Design the guide that leads a drone's battery down onto its connector and carries its weight. One stands at each end of the pack.

- Datum: the frame beam's inner face is z = 0, with z toward the pack; y is height above ground; x = 0 is the pack's middle.
- Beam: covers y = 555 to 626, with M4 threads at x = ±20, y = 592. Below it nothing backs the guide.
- Pack: its end face is at z = 14.5 and its underside at y = 445. A groove 27.5 mm wide and 6 mm deep runs from the underside up to y = 634.
- Catch: a sprung bolt 24 mm wide comes out 4 mm between y = 639 and 653.8, and must hook under an edge.
- Load: 12.1 kg at 1.5 g, shared by two guides, is 89 N down.
- The pack is dropped in by hand many times a day, often muddy.
- 60,000 a year.

A tired operator lowers 12 kg without seeing the connector, so the guide has to find the pack. Its top 15 mm leans back by 5 mm. Below that, two rails rise to a point at y = 632, enter the groove and centre the pack to 0.25 mm a side.

PA6-GF30 takes the knocks and the sliding, and moulding gives rails, window and ledge in one piece. The body is a 2.5 mm shell, open toward the beam, with 1.8 mm ribs. Its face at z = 13.7 leaves the pack 0.8 mm at each end. The pack is 279 mm long in a polycarbonate case, and 30 K warmer than the frame it grows by 0.5 mm: with 0.2 mm at each end it would jam, even without mud. Here 1.1 mm at both ends together is left for mud.

The pack stands on a ledge 60 mm wide and 3.2 mm thick. 89 N at 8 mm bends it to about 7 MPa, and four gussets stiffen it from below. The catch snaps into a 28 x 17 mm window and hooks under its upper edge at y = 655, with 1.2 mm of room below that edge. With only 0.2 mm, a grain of mud on the ledge, or 0.1% more shrinkage over the 210 mm from ledge to edge, would keep it from springing out, and the pack would fly unlatched. In return the pack can lift by 1.2 mm before the catch holds it. The catch reaches 3.2 mm behind the guide's face, and still 2.4 mm when the pack lies against the other guide.

The screw heads sit in wells on a 3.5 mm floor, clear of the pack.

CAD program (build123d, mm):

```python
"""Battery guide."""

from math import radians, tan
from build123d import *

GUIDE_W = 64
GUIDE_Z = (430, 674)
GUIDE_DEPTH = 13.7
GUIDE_SCREWS = [(-20, 592), (20, 592)]
GUIDE_FLARE = 5
RAIL_W = 27
RAIL_Z = (453, 604, 632)
KEEPER_W = 28
KEEPER_Z = (638, 655)
BATTERY_Z = (445, 695)
CORNER_R = 1.2
CUT = Mode.SUBTRACT


def rect(length, width, x=0, y=0):
    return [(x + a * length / 2, y + b * width / 2) for a, b in ((1, 1), (-1, 1), (-1, -1), (1, -1))]


def sketch(points, r=0):
    """A polygon with its corners rounded."""
    area = sum(a[0] * b[1] - a[1] * b[0] for a, b in zip(points, points[1:] + points[:1]))
    with BuildSketch() as s:
        Polygon(*(points if area > 0 else points[::-1]), align=None)
        if r:
            fillet(s.vertices(), r)
    return s.sketch.face()


def prism(outline, z, h, draft=0, r=0, mode=Mode.ADD, on=Plane.XY, at=(Location(),)):
    """Extrudes an outline from z by h (downward if negative), narrowing by the draft."""
    face = outline if isinstance(outline, Face) else sketch(outline, r)
    h = round(h, 4)
    solid = Solid.extrude_taper(face, (0, 0, abs(h)), draft) if draft else Solid.extrude(face, (0, 0, abs(h)))
    solid = solid.mirror(Plane.XY) if h < 0 else solid
    add([on.location * place * Pos(0, 0, z) * solid for place in at], mode=mode)


def post(d, z, h, draft=0, at=((0, 0),), mode=Mode.ADD, on=Plane.XY):
    """Round bosses or cored holes, d across at z, narrowing over h (downward if negative)."""
    planes = [Plane((x, y, z), x_dir=(1, 0, 0), z_dir=(0, 0, h)) for x, y in at]
    tip = d / 2 - abs(h) * tan(radians(draft))
    add([on.location * (Solid.make_cone(d / 2, tip, abs(h), p) if draft else Solid.make_cylinder(d / 2, abs(h), p)) for p in planes], mode=mode)


def trim(plane):
    """Cuts away all that lies behind the plane."""
    prism(rect(3000, 3000), 0, -1500, mode=CUT, on=plane)


def roots(body, z):
    """Where the last feature meets the face at z."""
    return body.edges(Select.LAST).filter_by(Plane.XY).filter_by_position(Axis.Z, z - 0.01, z + 0.01)


def guide_body(inset=0):
    """Its top leans away from the pack, to lead it in."""
    height, middle = GUIDE_Z[1] - GUIDE_Z[0], sum(GUIDE_Z) / 2
    with BuildPart() as p:
        prism(rect(GUIDE_W - 2 * inset, height - 2 * inset, 0, middle), 0, GUIDE_DEPTH - inset, 1.5, r=6 - inset)
        trim(Plane((0, GUIDE_Z[1], GUIDE_DEPTH - GUIDE_FLARE), z_dir=(0, -1, -3)).offset(inset))
    return p.part


(low, knee, tip), half = RAIL_Z, RAIL_W / 2
window = KEEPER_Z[1] - KEEPER_Z[0], 0, sum(KEEPER_Z) / 2
with BuildPart() as ribs:
    prism(rect(1.8, KEEPER_Z[0] - GUIDE_Z[0], 0, (KEEPER_Z[0] + GUIDE_Z[0]) / 2), GUIDE_DEPTH - 1, 1 - GUIDE_DEPTH, 0.6)
    prism(rect(GUIDE_W - 3, 1.8), GUIDE_DEPTH - 1, 1 - GUIDE_DEPTH, 0.6, at=[Pos(0, z) for z in range(470, 640, 50)])
    prism(rect(KEEPER_W + 5, window[0] + 5, *window[1:]), GUIDE_DEPTH, -GUIDE_DEPTH, 0.6)
    post(15, GUIDE_DEPTH, -GUIDE_DEPTH, 1.5, at=GUIDE_SCREWS)
with BuildPart() as room:
    add(guide_body(2.5))
    fillet(room.faces().sort_by(Axis.Z)[-2:].edges(), CORNER_R)
with BuildPart() as p:
    add(guide_body())
    add(room.part - ribs.part, mode=CUT)
    prism(rect(KEEPER_W, *window), GUIDE_DEPTH, -GUIDE_DEPTH, 0.6, r=1.5, mode=CUT)  # the pack's catch hooks under this window's lintel
    post(10.5, GUIDE_DEPTH, 3.5 - GUIDE_DEPTH, 1.5, at=GUIDE_SCREWS, mode=CUT)
    post(4.5, 0, 4, 0.6, at=GUIDE_SCREWS, mode=CUT)
    rail = [(2, tip), (half, knee), (half, low), (half - 2.4, low), (half - 2.4, knee - 0.5), (1, tip - 4)]  # the rails meet in a point that finds the pack's groove
    prism(rail + [(-x, z) for x, z in reversed(rail)], GUIDE_DEPTH, 5, 1, r=1)
    fillet(roots(p, GUIDE_DEPTH), CORNER_R / 2)
    prism(rect(60, 3.2, 0, BATTERY_Z[0] - 1.6), GUIDE_DEPTH, 16, 0.55)  # ledge
    fillet(roots(p, GUIDE_DEPTH), CORNER_R)
    prism(rect(2.2, 9, 0, BATTERY_Z[0] - 6.5), GUIDE_DEPTH, 13, 1, at=[Pos(x, 0) for x in (-27, -9, 9, 27)])

result = p.part
```
